This part is the front wall of a drone's power box, and it cools the box. About 20 W has to leave it, at the worst. Outside air reaches its front and leaves upwards through slots in the deck, which lie 7 to 27 mm ahead of the wall's inner face.

Heights are below the deck's underside, widths from the centreline:
- deck: M5 screws from above, 132 out, 18 behind the inner face
- cover: the same M5 positions from below, at 168.5; its floor runs forward under this part to a lip 27.5 ahead of the inner face, which stands up to 139; its rear wall seals on foam 39 behind the inner face, with M4 screws 137 out at 28.5 and 128.5
- two bus bars: insulators with M5 studs 6 mm long, 115 out, at 22.5 and 77.5
- circuit board: M3 studs 4 mm long, 50 out, at 93.5 and 155.5

The box is 284 mm wide. Build rate: 300 a year.

Fins, side walls and screw lands all run straight up and down, so one extruded section in 6063-T6 gives them all. It is sawn to 168.5 mm and drilled in a jig.

The base is 4 mm thick, enough for the board's M3 threads. Fifteen upright fins, 22 mm deep at 20 mm pitch, let warm air rise into the deck's slots. The cover shuts their lower ends and its lip screens their lowest 29.5 mm, so air comes in from the front, above the lip. There their sides alone have 30 × 0.022 × 0.139 = 0.092 m². At 5 W/m²K in still air, 20 W warms them by about 44 K.

The bars' M5 studs need more thread than the base has, so a rib on the fin side makes it 7 mm thick there. Side walls 3 mm thick reach back to the foam and end in 10 mm lands that take the M4 threads. A thick column in each side wall runs the full height, so the deck's and the cover's M5 screws go into their two ends.

The model, in CadQuery:

```python
"""Heat sink, in the drone's coordinates: z is up, with the deck's underside at 818.5; the inner face is at y = -231, and the front is toward -y."""

import cadquery as cq

ARM_Z = 866
BEAM_H = 90
FRAME_LOW = ARM_Z - BEAM_H / 2
DECK_T = 2.5
DECK_BACK = -197
DECK_Z = FRAME_LOW - DECK_T
SINK_W, SINK_Y, SINK_BACK, SINK_BASE, SINK_LOW, SINK_FIN, SINK_PITCH, SINK_PORT = 284, -231, DECK_BACK + 2 * DECK_T, 4, 650, 22, 20, (132, -213)
BOX_LAND = 8
BOX_SCREWS = (690, 790)
POWER_HOLES = (50, 31)
POWER_Z = 694
BAR_Z = {1: 796, -1: 741}
BAR_POSTS = 115
POST_STUD = 6
PITCH = {5: 0.8}
BOTH = (-1, 1)
FOUR = [(a, b) for a in BOTH for b in BOTH]


def span(body, x0, x1, y0, y1):
    """A full-height bar on each side of the sink."""
    return (
        body.pushPoints([(side * (x0 + x1) / 2, (y0 + y1) / 2) for side in BOTH])
        .rect(x1 - x0, y1 - y0)
        .extrude(DECK_Z - SINK_LOW)
    )


def bore(y, points, d, depth):
    """Holes toward the front from the given y, at (x, z) points."""
    return cq.Workplane("XZ", origin=(0, y, 0)).pushPoints(points).circle(d / 2).extrude(depth)


def tapped(z, way, d, depth):
    """A blind thread, with the tap drill three pitches deeper."""
    ports = cq.Workplane("XY", origin=(0, 0, z)).pushPoints([(side * SINK_PORT[0], SINK_PORT[1]) for side in BOTH])
    thread = ports.circle(d / 2).extrude(way * depth)
    drill = ports.circle(round(d - PITCH[d] + 0.01, 1) / 2).extrude(way * (depth + 3 * PITCH[d]), combine=False)
    return thread.union(drill)


def box_screws():
    return [(side * (SINK_W - BOX_LAND - 2) / 2, z) for side in BOTH for z in BOX_SCREWS]


half = SINK_W / 2
part = (
    cq.Workplane("XY", origin=(0, 0, SINK_LOW))
    .pushPoints([(0, SINK_Y - SINK_BASE / 2)])
    .rect(SINK_W, SINK_BASE)
    .extrude(DECK_Z - SINK_LOW)
    .pushPoints([(i * SINK_PITCH, SINK_Y - SINK_BASE - SINK_FIN / 2) for i in range(-7, 8)])
    .rect(2.6, SINK_FIN)
    .extrude(DECK_Z - SINK_LOW)
)
part = span(part, half - 3, half, SINK_Y, SINK_BACK)
part = span(part, half - BOX_LAND - 2, half, SINK_BACK - 7, SINK_BACK)
part = span(part, BAR_POSTS - 5, BAR_POSTS + 5, SINK_Y - POST_STUD - 1, SINK_Y)
part = span(part, SINK_PORT[0] - 5, half, SINK_PORT[1] - 5, SINK_PORT[1] + 5)

power_holes = [(side * POWER_HOLES[0], POWER_Z + level * POWER_HOLES[1]) for side, level in FOUR]
bar_holes = [(side * BAR_POSTS, BAR_Z[level]) for side, level in FOUR]

result = (
    part.cut(tapped(DECK_Z, -1, 5, 12))
    .cut(tapped(SINK_LOW, 1, 5, 12))
    .cut(bore(SINK_Y, power_holes, 3, SINK_BASE))
    .cut(bore(SINK_Y, bar_holes, 5, POST_STUD + 1))
    .cut(bore(SINK_BACK, box_screws(), 4, 7))
)
```
